A drone stands on four splayed tube legs, and each needs a fitting that joins it to the underside of the chassis. With 100 aircraft a year we need 400. Datum: the point where the leg's axis meets the chassis' flat underside.

- The leg leans outward by 28° from the vertical. It is a 14 mm tube with a 3.2 mm cross hole, 47 mm from its upper end, in the plane of the lean.
- Three M4 x 16 screws come down through 8.5 mm of chassis, at 12 mm inward on the centre line, and at 6 mm outward and 9.5 mm to each side.
- The foot touches the ground 237 mm outward of the datum. In a landing on one foot it pushes up with 150 N.
- The leg must come off with one bolt.
- White, outdoors.

The landing puts 150 N × 237 mm = 36 N m on a small flange, so I make the fitting from 6061 bar. Most of it is round about the leg's axis. It is turned and bored first, and the sloping face is then milled at the leg's angle.

The bore is 14.1 mm and holds 57 mm of leg, so the moment passes as a long couple. The outside is 18.5 mm, a wall of 2.2 mm. Just below the flare the section sees 150 × 225 / 412 = 82 MPa.

The top flares out to carry the flange. Its outer edge lies 17 mm from the datum, so the single inner screw has a 29 mm lever and takes about 1.1 kN. The threads are 8.6 mm deep for 7.5 mm of screw.

An M3 bolt crosses 64 mm down the axis, between milled seats for its head and nut. White powder coating finishes it. The bore, the threads and the top face are masked first: a coat is 0.06 to 0.1 mm thick, and the leg has only 0.05 mm of room on each side.

The model, in FreeCAD:

```python
"""Leg socket."""

import FreeCAD as App
import Part
from FreeCAD import Vector

PITCH = {2: 0.4, 2.5: 0.45, 3: 0.5, 4: 0.7, 6.35: 0.706, 7: 0.75, 12: 1}
CLEAR = {2: 2.4, 2.5: 2.9, 3: 3.4, 4: 4.5}
LEAD_IN = 0.5
LEG_D = 14
LEG_LEAN = 28
LEG_FROM = 17
LEG_BOLT = 64
SOCKET_D, SOCKET_L, SOCKET_FLAT, SOCKET_PLAY, SOCKET_HOLLOW = 18.5, 74, 8.4, 0.1, 12
SOCKET_FLARE, SOCKET_TOP = [(19.5, 4), (12.5, 11), (SOCKET_D / 2, 26)], -9  # radius, length
SOCKET_SCREWS, SOCKET_EDGE, SOCKET_THREAD, FLANGE_DEPTH = [(-12, 0), (6, -9.5), (6, 9.5)], 5, 8.6, 14.5
X = Vector(1, 0, 0)
Z = Vector(0, 0, 1)


def outline(corners):
    """A polygon; a third number at a corner is its radius."""
    points = [Vector(c[0], c[1], 0) for c in corners]
    prism = Part.Face(Part.makePolygon(points + points[:1])).extrude(Z * -FLANGE_DEPTH)
    for x, y, radius in corners:
        middle = Vector(x, y, -FLANGE_DEPTH / 2)
        prism = prism.makeFillet(radius, [e for e in prism.Edges if e.CenterOfMass.distanceToPoint(middle) < 1e-3])
    return prism


def spin(profile):
    """Revolves a profile of (radius, z) about z."""
    points = [Vector(r, 0, z) for r, z in profile]
    return Part.Face(Part.makePolygon(points + points[:1])).revolve(Vector(0, 0, 0), Z, 360)


def core(d):
    return {2: 1.6, 2.5: 2.05, 3: 2.5, 4: 3.3}[d]


def leg_flange(reach=11.5):
    """The socket's flange, seen from above; it ends so far beyond its outer screws."""
    (a, _), (b, half) = SOCKET_SCREWS[0], SOCKET_SCREWS[2]
    side = [(a - SOCKET_EDGE, 6, 3), (b - 7, half + SOCKET_EDGE, 4), (b + reach, half + SOCKET_EDGE, 6)]
    return [*[(x, -y, r) for x, y, r in side], *reversed(side)]


# z runs down the leg, -x faces outward
FLANGE = App.Placement(Vector(0, 0, 0), App.Rotation(Vector(0, 1, 0), LEG_LEAN - 180))  # the chassis' underside, as the socket sees it


def socket_stem():
    """The leg socket as it is turned; z runs down the leg."""
    r, bore = SOCKET_D / 2, (LEG_D + SOCKET_PLAY) / 2
    return spin([(SOCKET_HOLLOW / 2, SOCKET_TOP), (SOCKET_FLARE[0][0], SOCKET_TOP), *SOCKET_FLARE, (r, SOCKET_L - 1), (r - 1, SOCKET_L), (bore + LEAD_IN, SOCKET_L),
                 (bore, SOCKET_L - LEAD_IN), (bore, LEG_FROM), (SOCKET_HOLLOW / 2, LEG_FROM)])


# everything above the chassis' underside, and around the flange below it
width = 4 * SOCKET_D
waste = Part.makeBox(width, width, FLANGE_DEPTH + 30, Vector(-width / 2, -width / 2, -FLANGE_DEPTH))
waste = waste.cut(outline(leg_flange(reach=20)))
socket = socket_stem().cut(waste.transformed(FLANGE.toMatrix()))

# threads are plain at the major diameter, and a blind one has its core hole beyond
cuts, cores = [], []
into = FLANGE.Rotation.multVec(-Z)
for x, y in SOCKET_SCREWS:
    at = FLANGE.multVec(Vector(x, y, 0))
    cuts.append(Part.makeCylinder(4 / 2, SOCKET_THREAD, at, into))
    cores.append(Part.makeCylinder(core(4) / 2, SOCKET_THREAD + 3 * PITCH[4], at, into))

# leg bolt, with a flat spot at either end
cuts.append(Part.makeCylinder(CLEAR[3] / 2, SOCKET_D, Vector(-SOCKET_D / 2, 0, LEG_BOLT), X))
for s in (1, -1):
    cuts.append(Part.makeCylinder(7 / 2, SOCKET_D / 2 + 0.1 - SOCKET_FLAT, Vector(s * (SOCKET_D / 2 + 0.1), 0, LEG_BOLT), X * -s))

for tool in cuts + cores:
    socket = socket.cut(tool)

result = socket.removeSplitter()
Part.show(result)
```
